We need a stiffener inside a hollow robot arm, to keep its thin walls from folding or skewing. The arm is a tapered box of 2.5 mm 304 sheet, made as two channels that close on each other. Measure from the shoulder axis: the stiffener's near face stands at 220 mm, square to the arm. There the box is 65 mm deep inside and 93.6 mm high, and the height falls by 0.158 mm for each millimetre further out. The four inside corners have a radius of 2.5 mm. At this place the box carries about 2.3 kN of shear and 410 N·m of bending, repeated for ten million picks. Shielding gas must flow freely past the stiffener while the arm is being closed. After the second channel is on, nobody can reach in. 200 a year.

A flat plate across the box is enough, because it only has to hold the section's shape. I cut it by laser from the same 2.5 mm 304 sheet as the walls, so it welds to them without a change of metal or thickness.

It is 65 x 93.05 mm. The box is narrowest at the plate's far face, 93.25 mm high, which leaves 0.1 mm a side there; the edges can stay square-cut.

The corners are clipped by 4 mm, so they clear the 2.5 mm bends and let gas through. A 40 mm hole in the middle passes most of the gas and leaves 12.5 mm of plate at its narrowest.

It can be welded only to the first channel, before the box is closed. The second channel slides over it and is held in line by its edges.

The part in FreeCAD (millimetres):

```python
"""Arm rib. z = 0 is its near face, 220 from the shoulder axis, and z runs outward along the arm's middle line; x is the box's depth, y its height."""

import math
import FreeCAD as App
import Part
from FreeCAD import Vector

ARM = 400
ARM_DEPTH = 70
ARM_T = 2.5
WELD_GAP = 0.1
BARREL_D = 133
BOSS_D = 70
RIB_X = 220
RIB_HOLE = 40
RIB_CLIP = 4
TAPER = math.degrees(math.asin((BARREL_D - BOSS_D) / 2 / ARM))  # of each flank of the arm


def rib_outline(at):
    inside = (BARREL_D / 2 - ARM_T - (at + ARM_T) * math.sin(math.radians(TAPER))) / math.cos(math.radians(TAPER))
    x = ARM_DEPTH / 2 - ARM_T
    y = inside - WELD_GAP
    points = [
        Vector(x, -y + RIB_CLIP, 0),
        Vector(x, y - RIB_CLIP, 0),
        Vector(x - RIB_CLIP, y, 0),
        Vector(-x + RIB_CLIP, y, 0),
        Vector(-x, y - RIB_CLIP, 0),
        Vector(-x, -y + RIB_CLIP, 0),
        Vector(-x + RIB_CLIP, -y, 0),
        Vector(x - RIB_CLIP, -y, 0),
    ]
    return Part.Face(Part.makePolygon(points + points[:1]))


at = RIB_X

rib = rib_outline(at).extrude(Vector(0, 0, ARM_T))
rib = rib.cut(Part.makeCylinder(RIB_HOLE / 2, ARM_T + 2, Vector(0, 0, -1)))

result = rib
Part.show(result)
```
